One toe of a prosthetic foot is driven by a rocking lever that a rope pulls up at its tail, 30 a year. From the ankle axis at the foot's middle (x rearward, z up, y outward), it grips a 12.04 mm shaft between bearing faces at y = 22 and 35, with a 20 × 1.4 mm thrust washer each side; a toe piece 11 mm wide bolts on at x = -78.5, y = 28.5, with M5 at z = 17 and -21.5 and an 8 mm tongue at z = -2; a band post needs M3 at (-73.5, 22), z = 21.5; and a sheave 22.4 mm across and 7.6 wide, on an 8 mm pin, runs at y = 25, 57.5 mm from the axis and 34.5° below level, with a rope keeper on two M2.5 screws under the tail, 20.5 mm nearer the ankle. The toe brings 608 N upward at x = -148 and the sheave 1.8 kN, buffers stop the top edge near x = ±15, and a heel spring fills the middle out to y = 13.5.

Ahead of the hub the lever is a beam in bending, so it is an I-section: 11 mm wide and 26 high, with 4.5 mm pockets from both sides that leave a 2 mm web. At x = -20 the stress is 608 × 128 / 736 = 106 MPa. That leaves 6061 little margin at the pockets' corners over many steps, but is bearable for 7075-T6, from which the lever is milled.

The hub's bore is 12 mm, so the 12.04 mm shaft is held by shrinking alone. Washer seats 0.5 mm deep leave the washers 0.1 mm of play on each side.

The sheave lies inboard of the beam, so the tail thickens inward to y = 17.7, still 4.2 mm from the spring. An 8.6 mm slot forks it, and the pin is held on both sides of the sheave.

A groove across the front face takes the toe piece's tongue, which carries the shear in place of the M5 screws.

CAD program (CadQuery, mm):

```python
"""Far toe lever."""

import math
import cadquery as cq

POCKET_FLOOR_R = 1
EDGE_BREAK = 0.4
LEVER_OUT, WEB_IN, TAIL_IN, TAIL_STEP = 34, 23, 17.7, 27
LEVER_FACE, LEVER_TOP, LEVER_BOTTOM, POST_BOSS = -78.5, 21.5, -26, (-68.5, 10.5)
HUB_R, HUB_BOTTOM = 11.5, -14.5
TAIL_ARM, TAIL_DROP, TAIL_R = 57.5, 34.5, 8
LEVER_POCKET, TAIL_POCKET = 4.5, 2
LEVER_POST, POST_THREAD = (-73.5, 22), 7
SHAFT_D = 12
THRUST_SEAT = 20.1
THRUST_SUNK = 0.5
TINE_T = LEVER_OUT - WEB_IN
TINE_Y = (LEVER_OUT + WEB_IN) / 2
TINE_SCREWS_Z, TINE_THREAD = (17, -21.5), 8
TONGUE_Z = -2
TONGUE_W = 8
TONGUE_GROOVE = 1.4
SHEAVE_Y, FORK_W, FORK_DEEP = 25, 8.6, 14.3  # each sheave runs in a fork of its lever's tail, which only its steel cup can touch
KEEPER_SCREW = (-20.5, 2.8)
KEEPER_THREAD = 5.5
PIN_SEAT = 7.95
PIN_HEAD_SEAT = 11
PIN_HEAD_T = 1.2
THREADS = {2: (0.4, 1.6, 2.4), 2.5: (0.45, 2.05, 2.7), 3: (0.5, 2.5, 3.4), 4: (0.7, 3.3, 4.5), 5: (0.8, 4.2, 5.5), 6: (1, 5, 6.6), 8: (1.25, 6.8, 9)}
SIDES = (-1, 1)


def turned(point, angle):
    """A point of a side view, turned about the origin with its rear going down."""
    c, s = math.cos(math.radians(angle)), math.sin(math.radians(angle))
    return (point[0] * c + point[1] * s, point[1] * c - point[0] * s, *point[2:])


def on_tail(*point):
    return turned(point, TAIL_DROP)


def facing(at, way):
    """A place whose z axis points that way."""
    return cq.Location(cq.Plane(origin=at, normal=way))


def side_plane(y):
    return cq.Workplane("XZ", origin=(0, y, 0))


def profile(*corners):
    """A closed outline through (x, y) or (x, y, radius) corners."""
    points = [c[:2] for c in corners]
    sketch = cq.Sketch().polygon([*points, points[0]])
    for x, y, *radius in corners:
        if radius:
            sketch = sketch.reset().vertices(cq.selectors.NearestToPointSelector((x, y, 0))).fillet(radius[0])
    return sketch.reset()


def lathe_shape(*corners):
    """A solid of revolution about z from (radius, z) corners."""
    return cq.Workplane("XZ").polyline(corners).close().revolve(360, (0, 0), (0, 1))


def side_pocket(corners, y, depth, toward=-1):
    """The room of a pocket in the side face at y, with a radius round its floor; it is sunk toward that side, or else toward the middle."""
    room = side_plane(y).placeSketch(profile(*corners)).extrude(-toward * depth)
    return room.faces("<Y" if toward < 0 else ">Y").edges().fillet(POCKET_FLOOR_R)


def tap_depths(d, engaged):
    """How deep a blind hole is tapped and drilled for a screw that goes in so far."""
    thread = round(engaged + 1.6 * THREADS[d][0], 1)
    return thread, round(thread + 1.7 * THREADS[d][0], 1)


def tapped(d, engaged):
    """A blind tapped hole, down from z = 0."""
    core, (thread, drilled) = THREADS[d][1], tap_depths(d, engaged)
    return lathe_shape((0, 0), (d / 2, 0), (d / 2, -thread), (core / 2, -thread), (core / 2, -drilled), (0, -drilled - core / 2 * math.tan(math.radians(20))))


def seat(d, depth, lead=EDGE_BREAK):
    """A bore with a lead-in, down from z = 0."""
    return lathe_shape((0, 0), (d / 2 + lead, 0), (d / 2, -lead), (d / 2, -depth), (0, -depth))


TAIL_TAPER = math.degrees(math.asin((HUB_R - TAIL_R) / TAIL_ARM))
TAIL_PIN = on_tail(TAIL_ARM, 0)
WEB_POCKET = [(-75.5, -17.5, 3), (-64, -17.5, 6), (-52, -13.3, 12), (-14, -11.5, 3), (-14, 8.8, 3), (-54, 8.8, 20)]
LEVER_POCKETS = [([*WEB_POCKET, (-65, 13, 8), (-75.5, 13, 3)], LEVER_POCKET),
                 ([on_tail(17, -5.5, 2.5), on_tail(47, -5.5, 2.5), on_tail(47, 6, 2.5), on_tail(17, 7.8, 2.5)], TAIL_POCKET)]
KEEPER = cq.Location((TAIL_PIN[0], SHEAVE_Y, TAIL_PIN[1]), (0, 1, 0), TAIL_DROP)
KEEPER_HOLES = [KEEPER * cq.Location((KEEPER_SCREW[0], s * KEEPER_SCREW[1], -TAIL_R), (1, 0, 0), 180) for s in SIDES]

back = TAIL_DROP + TAIL_TAPER
crest, tip = (HUB_R * math.tan(math.radians(back / 2)), HUB_R, HUB_R), turned((0, TAIL_R), back)
(boss_back, boss_under), ahead, reach = POST_BOSS, LEVER_FACE - 10, 2 * LEVER_TOP

outline = profile((LEVER_FACE, LEVER_TOP), (LEVER_FACE, LEVER_BOTTOM), (-68, LEVER_BOTTOM, 4), (-58, -16.5, 12), (-20, HUB_BOTTOM, 60), on_tail(14, -TAIL_R, 12), on_tail(TAIL_ARM, -TAIL_R),
                  (TAIL_PIN[0] + tip[0], TAIL_PIN[1] + tip[1]), crest, (-56, HUB_R, 20), (boss_back, LEVER_TOP, 2))
outline = outline.push([TAIL_PIN]).circle(TAIL_R).reset().clean()
lever = side_plane(TAIL_IN).placeSketch(outline).extrude(-(LEVER_OUT - TAIL_IN))

slimmed = [(ahead, boss_under, 3), (boss_back, boss_under, 3), (boss_back, reach, 3), on_tail(TAIL_STEP, reach, 3), on_tail(TAIL_STEP, -reach, 3), (ahead, -reach, 3)]
lever = lever.cut(side_pocket(slimmed, TAIL_IN, WEB_IN - TAIL_IN, 1))  # the inner side, but for the band post's boss and the tail
lever = lever.cut(side_pocket([*WEB_POCKET, (-75.5, 8, 3)], WEB_IN, LEVER_POCKET, 1))
for corners, depth in LEVER_POCKETS:
    lever = lever.cut(side_pocket(corners, LEVER_OUT, depth))

fork = (
    cq.Workplane("XY", origin=(TAIL_PIN[0], SHEAVE_Y, 0))
    .rect(2 * FORK_DEEP, FORK_W)
    .extrude(-TAIL_ARM)
    .edges("|Z")
    .fillet(3.2)
)
groove = cq.Workplane("XY").box(2 * TONGUE_GROOVE, 2 * LEVER_OUT, TONGUE_W).translate((LEVER_FACE, 0, TONGUE_Z))
lever = lever.cut(fork).cut(groove)

bearing = (
    cq.Workplane("XY")
    .circle(THRUST_SEAT / 2)
    .extrude(-THRUST_SUNK)
    .union(seat(SHAFT_D, TINE_T).translate((0, 0, -THRUST_SUNK)))
)
for place in (facing((0, LEVER_OUT, 0), (0, 1, 0)), facing((0, WEB_IN, 0), (0, -1, 0))):
    lever = lever.cut(bearing.val().moved(place))

lever = (
    lever.copyWorkplane(cq.Workplane("ZX", origin=(TAIL_PIN[0], LEVER_OUT, TAIL_PIN[1])))
    .pushPoints([(0, 0)])
    .cboreHole(PIN_SEAT, PIN_HEAD_SEAT, PIN_HEAD_T, LEVER_OUT)
)

for z in TINE_SCREWS_Z:
    lever = lever.cut(tapped(5, TINE_THREAD).val().moved(facing((LEVER_FACE, TINE_Y, z), (-1, 0, 0))))
lever = lever.cut(tapped(3, POST_THREAD).translate((*LEVER_POST, LEVER_TOP)))
for place in KEEPER_HOLES:
    lever = lever.cut(tapped(2.5, KEEPER_THREAD).val().moved(place))

result = lever
```
